A circuit board with RJ45 jacks must hang under the roof of a home battery so that its jacks meet openings in an upright sheet wall with only about 0.8 mm to spare beside them; the carrier for it is needed 2,000 times a year. Measured from the wall's inner face and the roof's underside, the board's upper face lies 29.6 mm down with jacks 15.3 mm high on it, and its four M3 fixing points are 11.1 and 51.1 mm from the wall and 104 mm apart along it. The wall's top edge, cut together with the openings, offers two notches 1.9 mm wide and 3 deep, 126.5 mm apart and centred on the board, and plugs are pushed in by hand, square to the wall.

Jacks and openings agree only if few joints lie between them, so the carrier takes its position from the wall itself. It is a channel of 1.52 mm DC01, 128 mm wide, laser-cut and folded twice with its flanges up. At the wall end each flange keeps a hook 3 mm high, which enters a notch with 0.2 mm of play on either side. The rest butts on the wall and is welded there.

The flanges are 11.1 mm high and reach the roof. A plug pushed in below the channel tries to swing its free end upward, and the roof stops that. The channel's underside still clears the jacks by 3.2 mm.

Four 4.2 mm holes take press-in M3 standoffs 20 mm long, which set the board's height. The channel reaches 58 mm from the wall, 7 mm past the farther pair.

The part in OpenSCAD (millimetres):

```openscad
// Board hanger. Channel from which the port board hangs; it butts on the wall that has the ports, and hooks into two notches there.
// The origin lies on the channel's underside, midway between the four holes; the wall's inner face is at y = -31.1 and the roof's underside at z = 11.1.

$fn = 96;
eps = 0.01;

RIGHT = -1;
LEFT = 1;
SIDES = [RIGHT, LEFT];
THIN = 1.52;
WALL = 1.9;
BEND = 2;  // inner radius
CLINCH_HOLE = 4.2;
WIDTH = 550;
BODY_H = 850;
CASTER_H = 75;
SIDE_Y = WIDTH / 2;
TOP_Z = CASTER_H + BODY_H;
CEILING_Z = TOP_Z - WALL;
POCKET_Y = SIDE_Y - 50;
POCKET_IN_Y = POCKET_Y - WALL;
HANGER_Z = 912;
HANGER_W = 128;
HANGER_L = 58;
HANGER_HOOK = 3;
PORT_BOARD_AT = [30, -192];
PORT_HOLES = [104, 40];

half = HANGER_W / 2;
height = CEILING_Z - HANGER_Z;
wall = -POCKET_IN_Y - PORT_BOARD_AT[1];

// A rectangle with its two bottom corners rounded.
module trough(half, bottom, top, r) {
    hull() {
        for (i = SIDES)
            translate([i * (half - r), bottom + r]) circle(r);
        translate([-half, top - 1]) square([2 * half, 1]);
    }
}

// Section of bent sheet.
module folded(t, radius) {
    difference() {
        trough(half, 0, height, radius + t);
        trough(half - t, t, height + eps, radius);
    }
}

// Cuts round holes to both sides of the plane.
module holes(pitch, d, reach = 5) {
    for (i = SIDES, j = SIDES)
        translate([i * pitch[0] / 2, j * pitch[1] / 2, 0])
            cylinder(d = d, h = 2 * reach, center = true);
}

difference() {
    translate([0, wall + HANGER_L, 0])
        rotate([90, 0, 0])
            linear_extrude(HANGER_L + WALL) folded(THIN, BEND);

    // Leaves the hooks at the top of the flanges.
    translate([-half - eps, wall - WALL - eps, -eps])
        cube([HANGER_W + 2 * eps, WALL + eps, height - HANGER_HOOK + eps]);

    holes(PORT_HOLES, CLINCH_HOLE);
}
```
